Between a robot arm's round foot and its pedestal goes a part that lets the arm be lifted off and put back in the same place. The foot is 190 mm across. On a 170 mm circle it has four holes for M8x30 screws at 45° to the axes, whose heads bear 16 mm above its underside, and for two 8 mm dowels it has a round hole at 0° and a slot at 180°, 1 mm longer than wide along the radius. The pedestal's top is 260 mm square, with four M8 threads on a 214 mm circle, also at 45°. The arm tips the joint with about 450 N m. A bonding strap needs an M6 thread at the edge. 300 a year.

Both screw patterns lie at 45°, 22 mm apart, so one flat disc can hold them: 240 mm across, which still sits on the 260 mm top.

The foot's screws reach 30 − 16 = 14 mm below it, so a 15 mm plate gives them thread over nearly its whole depth. Two of them share the tipping load about the foot's rim: 450 / 0.155 / 2 = 1.5 kN each, little for M8. The pedestal's screws sit in counterbores 8.5 mm deep, heads below the face, and just outside the foot, so they can be reached with the arm in place.

The dowels are pressed into reamed holes 9 mm deep. I laser cut the disc from S235, then drill, tap and ream. The strap's thread goes into the edge at half thickness. The plate is blackened, which hardly alters the fits.

CAD program (CadQuery, mm):

```python
"""Adapter plate."""

import cadquery as cq

PITCH = {2.5: 0.45, 3: 0.5, 4: 0.7, 5: 0.8, 6: 1, 8: 1.25, 10: 1.5, 16: 1.5}
TAP_DRILL = {2.5: 2.05, 3: 2.5, 4: 3.3, 5: 4.2, 6: 5, 8: 6.8, 10: 8.5, 16: 14.5}
CLEARANCE = {2.5: 2.9, 3: 3.4, 4: 4.5, 5: 5.5, 6: 6.6, 8: 9}
COUNTERBORE = {2.5: 5, 3: 6, 4: 8, 5: 10, 6: 11, 8: 15}
ADAPTER, ADAPTER_THICK, ADAPTER_CIRCLE = 240, 15, 214
FOOT_CIRCLE = 170
FOOT_PIN = 8


def drill_depth(thread, depth):
    return depth + 3 * PITCH[thread]


def tap(plane, thread, depth):
    """Blind threads, with the core hole that runs on below them."""
    core = cq.Workplane(plane).circle(TAP_DRILL[thread] / 2).extrude(-drill_depth(thread, depth))
    return cq.Workplane(plane).circle(thread / 2).extrude(-depth).union(core)


ADAPTER_HOLE = cq.Plane(
    origin=(0, -ADAPTER / 2, ADAPTER_THICK / 2), xDir=(0, 0, 1), normal=(0, -1, 0)
)  # for a bonding strap
EDGE_THREAD = 8
ADAPTER_BOLT_SEAT = 6.5
ADAPTER_PIN_DEPTH = 9

plate = (
    cq.Workplane("XY")
    .circle(ADAPTER / 2)
    .extrude(ADAPTER_THICK)
    .faces(">Z")
    .workplane()
    .polarArray(FOOT_CIRCLE / 2, 45, 360, 4)
    .hole(8)
    .faces(">Z")
    .workplane()
    .polarArray(FOOT_CIRCLE / 2, 0, 360, 2)
    .hole(FOOT_PIN, ADAPTER_PIN_DEPTH)
    .faces(">Z")
    .workplane()
    .polarArray(ADAPTER_CIRCLE / 2, 45, 360, 4)
    .cboreHole(CLEARANCE[8], COUNTERBORE[8], ADAPTER_THICK - ADAPTER_BOLT_SEAT)
    .cut(tap(ADAPTER_HOLE, 6, EDGE_THREAD))
)

result = plate
```
